Left half of a toy robot's gearbox, split at x = 0. Sizes in mm: x left, y back, z from the floor.

- Right half: sockets 4.0 × 1.5 deep at (y, z) (-10.5, 28.1), (13.4, 59.5), (-23.2, 64.4), with 2.3 × 8 screws.
- Gears on 2 × 16 pins ending at x = 15.2, at (-28, 35.1), (-20.3, 41.5), (-16.9, 50.9), (-10.5, 58.6); hubs end at x = 12.1, 10.2, 12.1, 10.0; each gear is 15.7 across.
- Dome drive at (0, 58.5): a gear 16.7 across; a 4.8 journal, x = 8.1 to 11.2; a hexagonal shaft, 2.5 across flats; a 5.0 stem from x = 30.4 outward.
- Lamp board: 1 thick, inner face x = 32.5, hole 7.2 on that axis, 2.3 × 6 screw 10 below.
- Motor: axis z = 41.5, can 20 wide and 15 high, y = -5.8 to 19.2, bosses 6.15 and 10; tags on top.
- Turret: 6.0 collar at y = -28, thrust face z = 25.0.
- Base: screw post at x = 25, y = -28, top z = 25.6; a rib under the motor's end, x = -6 to 6, y = 17.2, top z = 32.25.
- Tooth forces of a few newtons; 100,000 a year.

The gear pins and the dome drive run sideways, so a case split on the middle plane lets them be laid in from one side, and a two-plate mould forms their bearings along its own pull. ABS with 1.5 mm walls is enough for a few newtons.

The pins sit in blind 2.06 mm holes. Round each, a 3.8 mm seat rises to within 0.05 to 0.15 mm of the gear's hub. The tightest is on the crown gear's axis, where sideways play would open the mesh.

Half bores at the seam hold the motor's two bosses and guide the turret's collar with 0.12 mm play. A window over the tags lets the leads out.

For the dome, a tube reaches out to x = 34.1. Its mouth carries the stem, its shoulder seats the lamp board, and a post below takes that board's screw.

A foot with an open slot rests on the base's post. Three spigots, 3.8 mm across, enter the right half.

The part in CadQuery (millimetres):

```python
"""Gearbox left."""

import math
import cadquery as cq

WALL = 1.5
PIN_DRAFT = 0.6
LEAN = math.tan(math.radians(PIN_DRAFT))
SCREW_LONG = 8
SCREW_SHORT = 6
PILOT_D = 1.8
CLEAR_D = 2.6
BOSS_D = 4.6
SPIGOT_D = 3.8
SPIGOT_H = 1.5
LEAD = 0.3  # chamfer that leads one piece into another
PLAY = 0.12  # round the turret's collar in its bore
DOME_Z = 58.5
LAMP_X = 32.5
LAMP_T = 1
LAMP_HOLE_D = 7.2
LAMP_SCREW = 10
MODULE = 0.5
PINION_TEETH = 10
WHEEL_TEETH = 30
DOME_TEETH = 32
PIN_HOLE = 2.06
TURRET_Y = -28
COLLAR_D = 6
CAM_TOP = 24.2
WASHER_R = 10.2
WASHER_T = 0.8
GEAR_H = 1.8
HUB_H = 2.3
GEAR_X = 8  # inner face of the first two spur wheels
PIN_END = 15.2
JOURNAL_D, JOURNAL_L, JOURNAL_X = 4.8, 3.1, 11.2  # dome gear and clutch wheel run in the gearbox's walls
STEM_D = 5
STEM_X = 30.4
TUBE_D, TUBE_END, TUBE_BORE = 8.6, LAMP_X + LAMP_T + 0.6, 3.6
MOTOR_L = 25
MOTOR_SHAFT = 9.5
MOTOR_GAP = 5
MOTOR_BOSS_D, MOTOR_TAG = (6.15, 10), (4.4, 22.5, 10)  # a solder tag stands on the flat of the end cap: across, behind the face, and over the axis
CASE_X = 16.5
CASE_FLOOR = (CAM_TOP + WASHER_T, 26.75)
CASE_OUTLINE = [(-38.5, CASE_FLOOR[1] - WALL), (-17, CASE_FLOOR[1] - WALL), (-10, 32.3), (20.9, 32.3), (20.9, 50.75), (10.8, 50.75), (10.8, 63), (4, 69.5),
                (-15.5, 69.5), (-27, 56), (-38.5, 42)]
CASE_SCREWS, CASE_EAR_D = [(-10.5, 28.1), (13.4, 59.5), (-23.2, 64.4)], 6.2
FOOT_X, FOOT_Z, FOOT_T = 25, 25.6, 2
OUT, BACK = (1, 0, 0), (-1, 0, 0)


def pitch_r(teeth):
    return teeth * MODULE / 2


def polar(centre, distance, angle):
    return (centre[0] + distance * math.cos(math.radians(angle)), centre[1] + distance * math.sin(math.radians(angle)))


def bearing(a, b):
    return math.degrees(math.atan2(b[1] - a[1], b[0] - a[0]))


STAGE = pitch_r(PINION_TEETH + WHEEL_TEETH)
DOME_STAGE = pitch_r(PINION_TEETH + DOME_TEETH)
SECOND_AT = (TURRET_Y, 35.1)
FIRST_AT = polar(SECOND_AT, STAGE, 40)
THIRD_AT = polar(FIRST_AT, STAGE, 70)
DOME_AT = (0, DOME_Z)
REACH = math.dist(THIRD_AT, DOME_AT)
FOURTH_AT = polar(THIRD_AT, STAGE, bearing(THIRD_AT, DOME_AT) + math.degrees(math.acos((STAGE**2 + REACH**2 - DOME_STAGE**2) / (2 * STAGE * REACH))))
GEAR_AXES = [SECOND_AT, FIRST_AT, THIRD_AT, FOURTH_AT]
FOURTH_X = GEAR_X - 0.3 - GEAR_H
MOTOR_Y = FIRST_AT[0] + MOTOR_GAP + MOTOR_SHAFT


def winding(points):
    """1 for a polygon that runs anticlockwise, else -1."""
    return int(math.copysign(1, sum(p[0] * q[1] - p[1] * q[0] for p, q in zip(points, points[1:] + points[:1]))))


def inset(points, by):
    """A polygon with every side moved inward."""
    turn, out = winding(points), []
    for a, b, c in zip(points[-1:] + points[:-1], points, points[1:] + points[:1]):
        n, m = (cq.Vector(p[1] - q[1], q[0] - p[0]).normalized() * turn for p, q in ((a, b), (b, c)))
        move = (n + m) * (by / (1 + n.dot(m)))
        out.append((b[0] + move.x, b[1] + move.y))
    return out


def turned(profile, at=(0, 0, 0), axis=(0, 0, 1), start=None):
    """A profile of (radius, height) turned about an axis, starting toward start."""
    axis = cq.Vector(axis)
    start = cq.Vector(start) if start else axis.cross(cq.Vector(0.3, 0.5, 0.8))
    plane = cq.Plane(origin=at, xDir=start, normal=start.cross(axis))
    return cq.Workplane(plane).polyline(profile).close().revolve(360, (0, 0, 0), (0, 1, 0))


def post(d, at, axis, length, lean=LEAN):
    """A round post or hole that is d across at its tip and widens along the axis."""
    return turned([(0, 0), (d / 2, 0), (d / 2 + length * lean, length), (0, length)], at, axis)


def rectangle(u0, u1, v0, v1):
    return [(u0, v0), (u1, v0), (u1, v1), (u0, v1)]


def spigot(at, axis):
    r = SPIGOT_D / 2
    return turned([(0, -SPIGOT_H), (r - LEAD, -SPIGOT_H), (r, LEAD - SPIGOT_H), (r, 0.5), (0, 0.5)], at, axis)


def pilot(at, axis, depth):
    """The hole for a tapping screw that goes in along the axis, with a lead-in."""
    r = PILOT_D / 2 + 0.04
    return turned([(0, -0.2), (r + 0.35, -0.2), (r, 0.3), (r - depth * LEAN, depth), (0, depth)], at, axis)


def across(points, x0, x1, taper=PIN_DRAFT):
    """An outline (y, z) drawn out sideways from x0 to x1, with draft."""
    end = inset(points, (x1 - x0) * math.tan(math.radians(taper)))
    return (
        cq.Workplane("YZ", origin=(x0, 0, 0))
        .polyline(points).close()
        .workplane(offset=x1 - x0)
        .polyline(end).close()
        .loft()
    )


def case_bores():
    """Half bores for the turret's collar and the motor's two bosses, and a window over the motor's tags."""
    motor, (front, rear) = (0, MOTOR_Y, FIRST_AT[1]), (d / 2 + 0.04 for d in MOTOR_BOSS_D)
    x, y, z = (m + t for m, t in zip(motor, MOTOR_TAG))
    return [turned(rectangle(0, COLLAR_D / 2 + PLAY, CASE_FLOOR[0] - 1, CASE_FLOOR[1] + 0.5), (0, TURRET_Y, 0), start=BACK),
            turned(rectangle(0, front, -2.5, 0.5), motor, (0, 1, 0), start=BACK),
            turned(rectangle(0, rear, MOTOR_L - 0.5, MOTOR_L + 3), motor, (0, 1, 0), start=BACK),
            across(rectangle(y - 2.4, y + 2.4, z - 4, z + 1), -0.5, x + 2.6)]


def shaft_way():
    """Through a seat and its tube: the bearing of a journal, room for the shaft, and the bearing of a dome's stem."""
    end, hub, stem, tube = JOURNAL_X + 0.15, JOURNAL_D / 2 + 0.1, STEM_D / 2 + 0.13, TUBE_BORE / 2
    face, floor = end - 0.15 - JOURNAL_L, STEM_X - 0.15
    return turned([(0, face - 0.1), (hub + LEAD, face - 0.1), (hub + 0.03, face + 0.2), (hub, end), (tube + (floor - end) * LEAN, end), (tube, floor), (stem, floor),
                   (stem + 0.04, TUBE_END - 0.2), (stem + LEAD, TUBE_END + 0.1), (0, TUBE_END + 0.1)], (0, *DOME_AT), OUT)


wall, depth = CASE_X - WALL, CASE_X
# where the lamp board sits: on the tube round the dome shaft, and on a screw post under it
tube, lamp_post = (LAMP_X, *DOME_AT), (LAMP_X, 0, DOME_Z - LAMP_SCREW)
# the first gear's seat keeps its crown in mesh
faces = [x + GEAR_H + HUB_H + 0.15 for x in (GEAR_X, GEAR_X - HUB_H + 0.3, GEAR_X, FOURTH_X)]
reach, low = WASHER_R - 0.4, CASE_FLOOR[0]

bulkhead = across(rectangle(MOTOR_Y - 1.4, MOTOR_Y - 0.25, 30, FIRST_AT[1] + 5.5), -1, depth, -PIN_DRAFT)
room = across(inset(CASE_OUTLINE, WALL), -0.5, wall).cut(bulkhead)

seats = [post(3.8, (x, *at), OUT, wall - x + 0.5) for at, x in zip(GEAR_AXES, faces)]
hub = JOURNAL_X - JOURNAL_L
seats.append(post(JOURNAL_D + 2.4, (hub, *DOME_AT), OUT, wall - hub + 0.5))

case = across(CASE_OUTLINE, 0, depth)
for at in CASE_SCREWS:
    case = case.union(post(CASE_EAR_D, (SCREW_LONG, *at), BACK, SCREW_LONG))
for x, y in ((2, reach), (reach, 1.5)):  # a cross, which stands on the thrust washer
    case = case.union(cq.Workplane("XY", origin=(0, TURRET_Y, low)).box(x, 2 * y, 1, centered=(False, True, False)))

# foot and its ribs
foot = inset(rectangle(TURRET_Y - 5, TURRET_Y + 5, FOOT_Z, FOOT_Z + FOOT_T), (depth - 1 - FOOT_X) * LEAN)
case = case.union(across(foot, depth - 1, FOOT_X + 3.5))
for y in (-3.9, 3.9):
    case = case.union(across(rectangle(TURRET_Y + y - 0.7, TURRET_Y + y + 0.7, FOOT_Z + 1, FOOT_Z + 7), depth - 1, FOOT_X - 1))

# tube and lamp post
case = (
    case.union(post(TUBE_D, tube, BACK, LAMP_X - depth + 0.5))
    .union(post(LAMP_HOLE_D - 0.2, (TUBE_END, *DOME_AT), BACK, LAMP_T + 1))
    .union(post(BOSS_D, lamp_post, BACK, LAMP_X - depth + 0.5))
)

case = case.cut(room)
for seat in seats:
    case = case.union(seat)
for at, x in zip(GEAR_AXES, faces):
    case = case.cut(post(PIN_HOLE, (PIN_END + 0.1, *at), BACK, abs(x - PIN_END) + 0.3))

case = (
    case.cut(shaft_way())
    .cut(pilot(lamp_post, BACK, SCREW_SHORT))
    .cut(post(2.2, (LAMP_X - SCREW_SHORT, *lamp_post[1:]), BACK, LAMP_X - SCREW_SHORT - wall + 0.5))
)

slot = (
    cq.Workplane("XY", origin=(FOOT_X + 3, TURRET_Y, FOOT_Z - 1))
    .slot2D(6 + CLEAR_D, CLEAR_D)
    .extrude(FOOT_T + 2)
)
case = case.cut(slot)
for bore in case_bores():
    case = case.cut(bore)

for at in CASE_SCREWS:
    case = case.union(spigot((0, *at), OUT))
for at in CASE_SCREWS:
    case = case.cut(pilot((-SPIGOT_H, *at), OUT, SCREW_LONG + 2))

result = case
```
